- Permanent pivot between a derailleur's inner link and the rear ear of its cage.
- The link is hardened steel, 3 mm thick, with a 5.0 mm eye. It must swing 30° freely after assembly, with about 0.4 mm of side play.
- The ear is steel, 1.8 mm thick, with a 3.5 mm hole. The rivet must be fast in it.
- Both neighbours are chromium plated, and the joint stands in rain and salt.
- A hard pull on the cable puts about 250 N across the pivot, in the middle of the link's thickness.
- A spring coil 12 mm across stands with its axis 12.7 mm from this one, in front of the ear.
- 50,000 a year, each set by machine.

The difficulty is setting it: the force that closes the tail passes through the shoulder on which the link turns. If the shoulder swells, the pivot locks.

So the tail is made to give first. It is 3.42 mm across and drilled 2.7 mm, which leaves a wall of 0.36 mm that an orbital riveter rolls into a 4.8 × 0.4 mm rim. The bore ends 0.3 mm inside the ear, and about 0.7 mm under the drill's point stays solid at the root. The annealed shoulder, 18.9 mm² at 205 MPa, yields at 3.9 kN, so setting is limited to 3 kN.

The shoulder is 4.9 mm across and 3.4 mm long, for the play asked. In use the root bends under 250 × 1.7 N mm, about 110 MPa, little more than half of yield. A 10 mm head retains the link.

The material is stainless 304: zinc would corrode first between chromed parts, and chrome would crack as the tail rolls.

The part in FreeCAD (millimetres):

```python
"""Rivet."""

import math
import FreeCAD as App
import Part
from FreeCAD import Vector

RIVET_EYE = 5
RIVET_D = 3.5
PLAY, EYE_PLAY, END_PLAY = 0.08, 0.1, 0.2  # of the peened pins; in the hardened inner link; along the pivots
LINK_T = 3
OUTER_T = 1.8
HEAD_R = 0.5
RIVET_HEAD, RIVET_SHOULDER, RIVET_PEEN = (10, 2), LINK_T + 2 * END_PLAY, (4.8, 0.4)
RIVET_BORE, RIVET_MOUTH_R, RIVET_FLOOR = 2.7, 0.4, 0.3 - RIVET_SHOULDER - OUTER_T  # the bore ends just inside the ear
RIVET_POINT = RIVET_FLOOR + RIVET_BORE / 2 / math.tan(math.radians(118 / 2))  # the drill's point leaves the tail's root solid


def rim(shape, d, z):
    """The circular edges of diameter d at height z."""
    return [
        e for e in shape.Edges
        if isinstance(e.Curve, Part.Circle)
        and abs(e.Curve.Radius - d / 2) < 1e-5
        and abs(e.Curve.Center.z - z) < 1e-5
    ]


def headed(head, *steps):
    """A pin: a head (diameter, height) on z = 0, and below it steps (diameter, length)."""
    pin = Part.makeCylinder(head[0] / 2, head[1])
    pin = pin.makeFillet(HEAD_R, rim(pin, head[0], head[1]))
    z = 0
    for d, length in steps:
        z -= length
        pin = pin.fuse(Part.makeCylinder(d / 2, length, Vector(0, 0, z)))
    return pin.makeFillet(0.3, rim(pin, d, z))


bore = Part.makeCylinder(RIVET_BORE / 2, OUTER_T, Vector(0, 0, RIVET_FLOOR - OUTER_T)).fuse(
    Part.makeCone(RIVET_BORE / 2, 0, RIVET_POINT - RIVET_FLOOR, Vector(0, 0, RIVET_FLOOR))
)

rivet = headed(RIVET_HEAD, (RIVET_EYE - EYE_PLAY, RIVET_SHOULDER), (RIVET_D - PLAY, OUTER_T), RIVET_PEEN).cut(bore)
rivet = rivet.makeFillet(RIVET_MOUTH_R, rim(rivet, RIVET_BORE, -RIVET_SHOULDER - OUTER_T - RIVET_PEEN[1]))

result = rivet
Part.show(result)
```
